A motor control board has to sit in the middle of a robot's base deck, where the deck has an 80 mm round opening.

- Datum: the centre of that opening, y to the rear.
- The board's M2.5 spacers stand at (±37, −13) and (±24, 31), over the opening, so the board needs a carrier.
- Four M3 posts on the deck carry it, at (±49, −8) and (±30, 44). Their tops are level, 12 mm above the deck.
- Motor mounts begin 62 mm from the centre, toward 90°, 210° and 330°.
- Load: the board, and a screwdriver pressing on its terminals.
- 50 are needed a year.

The carrier only has to bridge from four posts to four spacers, so a flat laser-cut plate of 4 mm acrylic does it.

Its outline joins the post centres and runs 6 mm outside them with rounded corners, which leaves 4.3 mm of material beyond each 3.4 mm hole. The front edge needs more. Drawn straight between the two front posts, it would lie at y −14 and cut into the board's front holes. A nose that reaches y −30 pushes the edge forward and leaves 3.5 mm outside those 3 mm holes.

No point of the plate is more than 60 mm from the centre, so it stays clear of all three motor mounts.

The model, in build123d:

```python
"""Board tray."""

from build123d import *

M25_CLEAR = 3
M3_CLEAR = 3.4
DECK_T = 4
TRAY_POSTS, TRAY_NOSE, TRAY_EDGE = ((-49, -8), (49, -8), (30, 44), (-30, 44)), (0, -24), 6
BOARD_HOLES = ((-37, -13), (37, -13), (24, 31), (-24, 31))

with BuildPart() as tray:
    with BuildSketch():
        Polygon(TRAY_POSTS[0], TRAY_NOSE, *TRAY_POSTS[1:], align=None)
        offset(amount=TRAY_EDGE)
        with Locations(*TRAY_POSTS):
            Circle(M3_CLEAR / 2, mode=Mode.SUBTRACT)
        with Locations(*BOARD_HOLES):
            Circle(M25_CLEAR / 2, mode=Mode.SUBTRACT)
    extrude(amount=DECK_T)

result = tray.part
```
